- Purpose: carries the ball-bearing roller by which a cam lifts a gong hammer.
- Datum: the inner face of the hammer's lever, which is 5 mm thick with an 8 mm hole.
- Roller: bearing of 12 bore, 28 outside and 8 wide, lying 15 to 23 mm inward from the datum.
- A loose sleeve, 15 mm outside, fills the 15 mm between roller and lever.
- A fixed plate stands 28 mm inward from the datum.
- An M5 × 10 screw with a 2 mm washer comes from the lever's outer side.
- Load: about 50 N while the cam lifts; allow 500 N across the roller when it drops, 120 times a minute.
- Greased cam, open to dust.
- Two per machine, 400 a year.

One screw should hold stud, roller and sleeve, and a mechanic should be able to change the bearing. So the stud works as a drawbar: a 15 mm head, 1.5 mm thick, sits behind the inner ring, and the screw pulls everything against the lever.

For that, the 12 mm body stops 0.5 mm short of the lever, so the sleeve takes the clamping. The 8 mm spigot ends 1 mm inside the lever's outer face, so the washer bears on the lever. The M5 thread is 10 mm deep.

At 500 N and 19 mm from the lever, the bending moment is 9.5 N m. While the screw is tight, the clamped sleeve passes this to the lever and spares the thinner spigot. The 12 mm body with its 5 mm hole has a section modulus of 165 mm³, which gives 58 MPa. C45, turned in one piece and blackened, carries that with room for shock.

CAD program (build123d, mm):

```python
"""Hammer stud."""

from build123d import *

THICK = 5
RUN = 0.05  # running clearance, off the pin
EDGE = 0.5  # lead-in chamfer
PITCH = {4: 0.7, 5: 0.8, 6: 1, 8: 1.25}
GONG_CAM_Y = 70
LEVER_Y = 93
STUD_D = 12
STUD_SPIGOT = 8
STUD_HEAD_D = 15
STUD_HEAD_T = 1.5


def sketch_of(points, plane=Plane.XY):
    with BuildSketch(plane) as sketch:
        with BuildLine():
            Polyline(*points, close=True)
        make_face()
    return sketch.sketch


def turned(points):
    """A body of revolution about z through (r, z) points."""
    section = sketch_of(points, Plane.XZ)
    with BuildPart() as body:
        revolve(section, Axis.Z)
    return body.part


def tap_drill_depth(d, depth):
    return depth + 2.5 * PITCH[d]


def tapped(d, depth):
    """The room of a blind tapped hole that goes down from z = 0."""
    core, floor = (d - PITCH[d]) / 2, -tap_drill_depth(d, depth)
    return turned([(0, 0), (d / 2, 0), (d / 2, -depth), (core, -depth), (core, floor), (0, floor - 0.6 * core)])


def shaft(steps, threads):
    """steps: (diameter, from z, to z), in order. Steps down and both ends are chamfered; threads: (size, depth, z) of the ends that are tapped."""
    points = [(0, steps[0][1])]
    for before, (d, z0, z1), after in zip([(0,), *steps], steps, [*steps[1:], (0,)]):
        points += [(d / 2 - EDGE, z0), (d / 2, z0 + EDGE)] if d - before[0] > 3 * EDGE else [(d / 2, z0)]
        points += [(d / 2, z1 - EDGE), (d / 2 - EDGE, z1)] if d - after[0] > 3 * EDGE else [(d / 2, z1)]
    with BuildPart() as body:
        add(turned(points + [(0, steps[-1][2])]))
        for size, depth, z in threads:
            with Locations(Pos(0, 0, z) * Rot(180 if z == steps[0][1] else 0, 0, 0)):
                add(tapped(size, depth), mode=Mode.SUBTRACT)
    return body.part


SCREW_TAP = 10  # depth of the M5 thread in the studs
cam_y = GONG_CAM_Y

length = LEVER_Y - cam_y

result = shaft([(STUD_HEAD_D, -length - STUD_HEAD_T, -length), (STUD_D, -length, -EDGE), (STUD_SPIGOT - RUN, -EDGE, THICK - 1)], [(5, SCREW_TAP, THICK - 1)])
```
